Upper half of a pallet truck's handle, held in bare hands indoors; 300 a year. Origin where the handle starts, z along it, x across. The seam with the lower half is y 0, and this half lies on −y.

- Seam outline: housing 90 wide at z 0, 100 from z 36 to 156, 78 at z 190. On each side a 28 mm tubular loop runs through (72, 138), (205, 138), (205, 78), (120, 54).
- The lower half has 4.5 mm screw holes at (±20, 26), (±24, 170), (±205, 105).
- A steel core takes the pull: plates 6 x 28 at x ±32, and a 14 mm bar along z 138 to x ±170.
- Throttles at x ±50 to ±72 have 20 mm square pegs in the housing's sides. A switch neck, 24 x 14, leaves at z 190.
- Three 16 mm buttons, 26 deep and 13 across at the back, at (±20, 84) and (0, 128).

This half needs bosses, bar seats and a smooth outside in one piece. Forming from sheet gives detail on one face only, so I mould it even at 300 a year. PC-ABS is tough enough for knocks, and the steel core takes the pull.

The housing is 34 mm deep. The middle button reaches 26 mm in, to y −8. Its edge lies over the bar, whose surface there is at −6, so it clears by 2 mm. A housing 3 mm shallower would foul the bar.

The wall is 3 mm. Six bosses with 3.5 mm holes take thread-forming screws from the lower half, so none shows on top. Thin ribs at x ±100 and ±160 seat the bar inside the grips.

Half-notches at the seam trap the throttles' pegs and the switch's neck between the halves, so these need no screws. The housing's outer faces along the pull carry 1° of draft.

CAD program (FreeCAD, mm):

```python
"""Handle lid."""

import math

import FreeCAD as App
import Part
from FreeCAD import Vector

MOULD_DRAFT, PILOT, BUTTON_HOLE = 1, 3.4, 16.25      # PILOT: for ST4.2 screws in plastic
HANDLE_ROWS = [(0, 90, -20, 8), (36, 100, -34, 15), (156, 100, -34, 15), (190, 78, -24, 14)]
HANDLE_WALL, HANDLE_HALF, GRIP_D, GRIP_REACH, GRIP_AT, LOOP_AT, THROTTLE_W = 3, 50, 28, 205, 138, 54, 22
HANDLE_BOSSES = [(x * s, z) for x, z in ((20, 26), (24, 170)) for s in (-1, 1)]
LOOP_BOSSES = [(-GRIP_REACH, 105), (GRIP_REACH, 105)]
SPINE_X = 32
SPINE_T = 6
SPINE_HALF = 14
BAR_D, BAR_HALF, BAR_SEATS, THROTTLE_PEG, BELLY_NECK = 14, 170, (100, 160), 20, (24, 14)
HANDLE_BUTTONS = [(-20, 84), (20, 84), (0, 128)]
X, Y, Z = Vector(1, 0, 0), Vector(0, 1, 0), Vector(0, 0, 1)
SIDES = (1, -1)


def tan(angle):
    return math.tan(math.radians(angle))


def symmetric(points):
    """A closed outline from its right half."""
    return [*points, *((-p[0], *p[1:]) for p in reversed(points))]


def rounded(points, radius):
    """The edges of an open polyline with its inner corners rounded."""
    edges, last = [], points[0]
    for before, corner, after in zip(points, points[1:], points[2:]):
        a, b = (before - corner).normalize(), (after - corner).normalize()
        half = a.getAngle(b) / 2
        start = corner + a * (radius / math.tan(half))
        end = corner + b * (radius / math.tan(half))
        middle = corner + (a + b).normalize() * (radius / math.sin(half) - radius)
        edges.append(Part.LineSegment(last, start).toShape())
        edges.append(Part.Arc(start, middle, end).toShape())
        last = end
    edges.append(Part.LineSegment(last, points[-1]).toShape())
    return edges


def prism(points, way):
    """A polygon, extruded."""
    return Part.Face(Part.makePolygon([*points, points[0]])).extrude(way)


def handle_loft(rows, inset):
    """One half of a body through these rows, on one side of the seam, with draft toward its crown."""
    last = len(rows) - 1
    sections = []
    for k, (z, width, top, radius) in enumerate(rows):
        half, depth = width / 2 - inset, -top - inset
        level = z + inset * ((k == 0) - (k == last))
        corners = symmetric([(half, 0), (half - depth * tan(MOULD_DRAFT), -depth)])
        points = [Vector(x, y, level) for x, y in corners]
        seam = Part.LineSegment(points[-1], points[0]).toShape()
        sections.append(Part.Wire(rounded(points, radius - inset) + [seam]))
    body = Part.makeLoft(sections, True, True)
    low, high = rows[0][0] + inset, rows[last][0] - inset
    ends = [(y, low - y * tan(MOULD_DRAFT)) for y in (1, -40)]
    ends += [(y, high + y * tan(MOULD_DRAFT)) for y in (-40, 1)]
    return body.common(prism([Vector(-60, y, z) for y, z in ends], X * 120))


def handle_body(inset):
    """Half of the tiller head: the housing, and the two loops that are the grips."""
    start = HANDLE_HALF + THROTTLE_W
    path = [(start - inset, GRIP_AT), (GRIP_REACH, GRIP_AT), (GRIP_REACH, 78), (120, LOOP_AT), (HANDLE_HALF - 2 - inset, LOOP_AT)]
    path = Part.Wire(rounded([Vector(x, 0, z) for x, z in path], GRIP_D))
    r = GRIP_D / 2 - inset
    low, crown, high = (Vector(start - inset, y, GRIP_AT + z) for y, z in ((0, -r), (-r, 0), (0, r)))
    profile = Part.Wire([Part.Arc(low, crown, high).toShape(), Part.LineSegment(high, low).toShape()])
    loop = path.makePipeShell([profile], True, False)
    if not inset:
        end = [(start - 1, 0), (start, 0), (start + GRIP_D * tan(MOULD_DRAFT), -GRIP_D), (start - 1, -GRIP_D)]
        loop = loop.cut(prism([Vector(x, y, GRIP_AT - GRIP_D) for x, y in end], Z * (2 * GRIP_D)))
    housing = handle_loft(HANDLE_ROWS, inset)
    return housing.multiFuse([loop, loop.mirror(Vector(0, 0, 0), X)]).removeSplitter()


def drafted_pins(y, points, d, height, hole=False):
    """Bosses that widen from y toward the crown of that half, or holes that narrow."""
    flare = height * tan(0.6 * MOULD_DRAFT) * (-1 if hole else 1)
    return [Part.makeCone(d / 2, d / 2 + flare, height, Vector(x, y, z), -Y) for x, z in points]


def notch(half, depth):
    return symmetric([(half + (depth + 1) * tan(MOULD_DRAFT), 1), (half, -depth)])


def handle_shell(boss_d):
    """The wall, screw bosses and grip bar's seats of one half, with the notches for the spines, the throttles and the belly switch."""
    shell = handle_body(0).cut(handle_body(HANDLE_WALL))
    throttles = notch(THROTTLE_PEG / 2 + 0.1, THROTTLE_PEG / 2 + 0.1)
    shell = shell.cut(prism([Vector(-HANDLE_HALF - 1, y, GRIP_AT + z) for z, y in throttles], X * (2 * (HANDLE_HALF + 1))))
    belly = notch(BELLY_NECK[0] / 2 + 0.1, BELLY_NECK[1] / 2 + 0.1)
    spines = notch(SPINE_X + SPINE_T / 2 + 0.4, SPINE_HALF + 0.4)
    for points, z in ((belly, HANDLE_ROWS[-1][0]), (spines, 0)):
        shell = shell.cut(prism([Vector(x, y, z - 2 * HANDLE_WALL) for x, y in points], Z * (4 * HANDLE_WALL)))

    pillars = drafted_pins(0, HANDLE_BOSSES + LOOP_BOSSES, boss_d, 40)
    seat = symmetric([(0.8, 0), (0.8 + GRIP_D * tan(MOULD_DRAFT), -GRIP_D)])
    for at in (s * x for s in SIDES for x in BAR_SEATS):
        pillars.append(prism([Vector(at + x, y, GRIP_AT - GRIP_D / 2) for x, y in seat], Z * GRIP_D))
    pillars = pillars[0].multiFuse(pillars[1:]).common(handle_body(HANDLE_WALL / 2))
    pillars = pillars.cut(Part.makeCylinder(BAR_D / 2, 2 * BAR_HALF, Vector(-BAR_HALF, 0, GRIP_AT), X))
    return shell.fuse(pillars).removeSplitter()


def make_handle_lid():
    lid = handle_shell(8.4)
    holes = []
    for points, depth in ((HANDLE_BOSSES, 26), (LOOP_BOSSES, GRIP_D / 2 - HANDLE_WALL + 0.5)):
        holes += drafted_pins(0, points, PILOT + 0.1, depth, hole=True)
    for x, z in HANDLE_BUTTONS:
        holes.append(Part.makeCylinder(BUTTON_HOLE / 2, HANDLE_WALL, Vector(x, HANDLE_ROWS[1][2] + HANDLE_WALL, z), -Y))
    for hole in holes:
        lid = lid.cut(hole)
    return lid.removeSplitter()


result = make_handle_lid()
Part.show(result)
```
